- Job: close five weight-saving windows in the floor of a drone's hub, from below, and let out any water.
- Datum: hub centre, x right as seen from the front, nose −y, mm. The windows reach x ±116 and y ±140; one is central, the others surround (±38, ±78).
- Floor screws that pass through: M3 at radius 78, six from 30°; M3 at (−111, −56 ±17.5); M4 at (±87.5, ±45).
- Flush screws needing a key: (±26, ±26). Arm screws with 6.7 heads, to be left free: (±60.7, ±138.2), (±89.3, ±121.7).
- Openings to match: socket 13 x 27 at (−111, −56), grommet holes 8 at (108, −35) and 14 at (102, 58), and a switch nut 11.5 over its corners at (−88, −92).
- Leg brackets begin at x ±123.
- No structural load but clamping: the four M4 screws pull 8 mm hangers, which carry the battery and payload, up against the sheet. Spray and drizzle. 60 a year.

With no load to carry but the screws' clamping, the sheet can be as thin as handling allows: 0.6 mm 5052-H32, cut flat by laser. It has to be metal, as plastic would creep under the hangers and slacken their screws. Even 3 kN on a hanger's ring, 8 outside and 4.5 inside, presses with only 87 MPa, and the alloy yields at about 190.

Its outline is an octagon, 244 x 290. In x it has to lap the windows at 116 and stop before the brackets at 123, so it ends at 122. In y it ends at 145, which laps the windows by 5. The cut corners save metal where there is no window to cover.

No screw holds the sheet beyond y ±78. Left loose, its ends would be flaps of 67 mm, and of 88 at the corners, which ring as cantilevers at about 110 and 64 Hz. The rotors turn at 53 to 79 Hz and their two blades beat at twice that, so the ends would chatter and might crack. A 5 mm bead of neutral-cure silicone therefore bonds both ends and the four cut corners to the floor, with gaps at the arm screws. Held at both ends, the same spans ring at about 310 and 180 Hz, above the blades' 158. The bead goes on degreased metal, and tape holds the sheet flat for a day while it cures. After that the sheet comes off only once a thin blade has slit the bead.

Each window would hold water once closed, so each gets a 4 mm drain. The arm screws get 8 mm clearances, four as full holes and four as notches in the edge, so an arm comes off with the sheet in place. The board screws are flush, and a 4 mm hole over each passes the key while the sheet covers the head's rim. The switch has a 14 mm hole for its nut.

The part in build123d (millimetres):

```python
"""Belly plate."""

from collections import namedtuple
from math import cos, radians, sin
from build123d import *

ARMS = 6
HUB_R = 168
BELLY_T = 0.6
PILLAR_R = 78
DRAIN_D = 4
BELLY = [(122, 80), (72, 145)]
LEAD_HOLES = [(108, -35, 8), (102, 58, 14)]  # transmitter and payload leads: x, y, and a diameter that passes the plug
PLUG_AT, PLUG_SIZE, PLUG_SCREWS, PLUG_R = (-111, -56), (13, 27), 35, 3.2  # QS8 socket in a panel holder: one pull from below cuts all power
ARMING, ARMING_ROOM = (-88, -92), 14  # pressed from below the rotors
STACK_X = 26
BELLY_DRAIN_PITCH = (76, 156)  # a drain under each window
ROOT_SCREW_Y = 16.5
ROOT_BOTTOM_X = (-5, -18)
RAIL_X = 77.5
CLAMP_SCREW = 10
HANGER_Y = 45
HANGER_X = RAIL_X + CLAMP_SCREW
UP, DOWN = (0, 0, 1), (0, 0, -1)
QUARTERS = ((1, 1), (-1, 1), (-1, -1), (1, -1))
PITCHES = {2: 0.4, 2.5: 0.45, 3: 0.5, 4: 0.7, 5: 0.8}
CLEARANCE = {2: 2.4, 2.5: 2.9, 3: 3.4, 4: 4.5, 5: 5.5}
Drill = namedtuple("Drill", "at way d depth thread sink reamed", defaults=(0, 0, False))


def clear(size, places, thickness, sink=0):
    """Clearance holes down through a plate that lies on z = 0."""
    return [Drill((x, y, thickness), DOWN, CLEARANCE[size], thickness, sink=sink) for x, y in places]


def plain(d, places, thickness):
    return [Drill((x, y, thickness), DOWN, d, thickness) for x, y in places]


def drill(holes):
    for hole in holes:
        hanging = dict(align=(Align.CENTER, Align.CENTER, Align.MAX), mode=Mode.SUBTRACT)
        with Locations(Plane(hole.at, z_dir=-Vector(hole.way))):
            if hole.thread:
                Cylinder(hole.d / 2, hole.thread, **hanging)
            if hole.depth > hole.thread:
                Cylinder((hole.d - PITCHES[hole.d] if hole.thread else hole.d) / 2, hole.depth, **hanging)
            if hole.sink:
                Cone(hole.d / 2, hole.sink / 2, (hole.sink - hole.d) / 2, **hanging)


def spun(x, y, angle):
    a = radians(angle)
    return (x * cos(a) - y * sin(a), x * sin(a) + y * cos(a))


def round_of(count, radius, start=0):
    return [spun(radius, 0, start + 360 * k / count) for k in range(count)]


def corners(width, length, x=0, y=0):
    return [(x + i * width / 2, y + j * length / 2) for i, j in ((1, 1), (-1, 1), (-1, -1), (1, -1))]


def at_each_arm(places, start=0):
    return [spun(x, y, start + 360 * k / ARMS) for k in range(ARMS) for x, y in places]


def outline(points, radius=0, plane=Plane.XY):
    with BuildSketch(plane) as sketch:
        with BuildLine():
            Polyline(*points, close=True)
        make_face()
        if radius:
            fillet(sketch.vertices(), radius)
    return sketch.sketch


def panel(width, length, radius, x=0, y=0, plane=Plane.XY):
    return outline(corners(width, length, x, y), radius, plane)


def plate(sketch, thickness, holes=(), windows=()):
    with BuildPart() as part:
        extrude(sketch, thickness, dir=UP)
        for window in windows:
            extrude(window, thickness, dir=UP, mode=Mode.SUBTRACT)
        drill(holes)
    return part.part


def disc(d, x=0, y=0):
    with BuildSketch() as sketch:
        with Locations((x, y)):
            Circle(d / 2)
    return sketch.sketch


ROOT_BOTTOM = at_each_arm([(HUB_R + x, side * ROOT_SCREW_Y) for x in ROOT_BOTTOM_X for side in (1, -1)])
PILLARS = round_of(ARMS, PILLAR_R, 30)
STACK = corners(2 * STACK_X, 2 * STACK_X)
HANGERS = corners(2 * HANGER_X, 2 * HANGER_Y)
PLUG_SCREW_PLACES = [(PLUG_AT[0], PLUG_AT[1] + k * PLUG_SCREWS / 2) for k in (1, -1)]


def lead_holes():
    return [disc(d, x, y) for x, y, d in LEAD_HOLES] + [panel(*PLUG_SIZE, PLUG_R, *PLUG_AT)]


points = [(i * x, j * y) for i, j in QUARTERS for x, y in BELLY[::i * j]]
access = plain(8, [(x, y) for x, y in ROOT_BOTTOM if abs(y) < BELLY[1][1]], BELLY_T) + plain(ARMING_ROOM, [ARMING], BELLY_T)
drains = plain(DRAIN_D, [(0, 0), *corners(*BELLY_DRAIN_PITCH)], BELLY_T)

# Silicone bonds the ends and cut corners to the floor, with gaps at the arm screws
result = plate(outline(points, 10), BELLY_T, clear(3, PILLARS + PLUG_SCREW_PLACES, BELLY_T) + clear(4, HANGERS, BELLY_T) + plain(4, STACK, BELLY_T) + access + drains, lead_holes())
```
